Users unscrew the liquid end of this pipette by hand and steam it at 121 °C for 20 minutes; this part is its upper half, joins the lower half to the handle, and keeps the piston's O-ring in place. From the handle's collar face toward the tip, the collar's 19 x 1 threaded spigot is 8 mm long, and the lower half has a 28 x 1 external thread, a shoulder at 46 mm, an end face at 38.7 mm and in it a 20.4 mm gland with its floor at 41.5 mm. The 16.5 x 2 mm ring there must stay in without being pressed endways, while a 17 mm piston slides through and comes within 10 mm of the collar's face. An ejector wheel passes 11.7 mm from the axis between 4 and 17 mm, fitting a tip pushes with 30 N, and the yearly number is 10,000.

Steam and threads that are undone often led me to PVDF, moulded with both threads formed in the tool.

The part is 46 mm long and seats on the collar's face. Its upper thread is 8.5 mm deep, so the 8 mm spigot does not bottom first. The neck there is 22.4 to 23 mm across to pass the ejector wheel, which leaves 1.7 mm of wall outside the thread. The 30 N act on π(11.2² - 9.5²) = 110 mm², or 0.3 MPa.

A narrow nose, 19.1 mm across, reaches into the gland and stops 2.4 mm from its floor. The ring fills 3.14/(1.7 x 2.4) = 77% of that space, so it is kept in but not pressed. The bore is 17.4 mm and widens toward the collar to free the core.

Behind the nose, a ring-shaped groove 7.6 mm deep cores out a wall that would otherwise be over 6 mm thick and sink. Ten ribs outside give grip.

The part in CadQuery (millimetres):

```python
"""Upper holder. X runs along the axis from the end of the tip's cone toward the handle; the collar's face is at COLLAR_X."""

import cadquery as cq

PISTON_D = 17
JOINT_X = 83
JOINT_THREAD = 28
GLAND_X = 87.5
GLAND_L = 2.9
GLAND_TOP, GLAND_NOSE = GLAND_X + GLAND_L, GLAND_X + 2.4  # a narrow nose keeps the O-ring in the gland without pressing it
FLUTES = 10
COLLAR_X = 129
NUT_THREAD = 19
NUT_L = 8


def across(x):
    """The plane square to the axis at x; it sketches in Y and Z."""
    return cq.Workplane("YZ", origin=(x, 0, 0))


def holder_rib(thin_end, thick_end):
    """A straight rib between two places (x, radius) on a holder's skin."""
    ends = [across(x).center(0, r - 0.5).rect(wide, 1).val() for (x, r), wide in ((thin_end, 0.7), (thick_end, 1.2))]
    return cq.Workplane(obj=cq.Solid.makeLoft(ends, True))


bore, nut = PISTON_D / 2 + 0.2, COLLAR_X - NUT_L - 0.5
holder = (
    cq.Workplane("XY")
    .moveTo(JOINT_X, 16)
    .threePointArc((89, 15.7), (95, 14.9))  # the band round the joint
    .lineTo(95, 14.55)
    .spline([(101, 12.7), (112, 11.5)], tangents=[(1, -0.3), (1, -0.02)], includeCurrent=True)
    .lineTo(COLLAR_X, 11.2)
    .lineTo(COLLAR_X, NUT_THREAD / 2)
    .lineTo(nut, NUT_THREAD / 2)
    .lineTo(nut, bore + 0.35)
    .lineTo(GLAND_NOSE, bore)
    .lineTo(GLAND_NOSE, 9.55)
    .lineTo(GLAND_TOP, 9.65)
    .lineTo(GLAND_TOP, 10.4)
    .lineTo(98, 10.5)
    .lineTo(98, 11.6)
    .lineTo(92, 13.2)
    .lineTo(GLAND_TOP, JOINT_THREAD / 2)
    .lineTo(JOINT_X, JOINT_THREAD / 2)
    .close()
    .revolve(360, (0, 0, 0), (1, 0, 0))
)
rib = holder_rib((111, 11.45), (95, 14.5))
for k in range(FLUTES):  # low grip ribs
    holder = holder.union(rib.rotate((0, 0, 0), (1, 0, 0), k * 360 / FLUTES))

result = holder
```
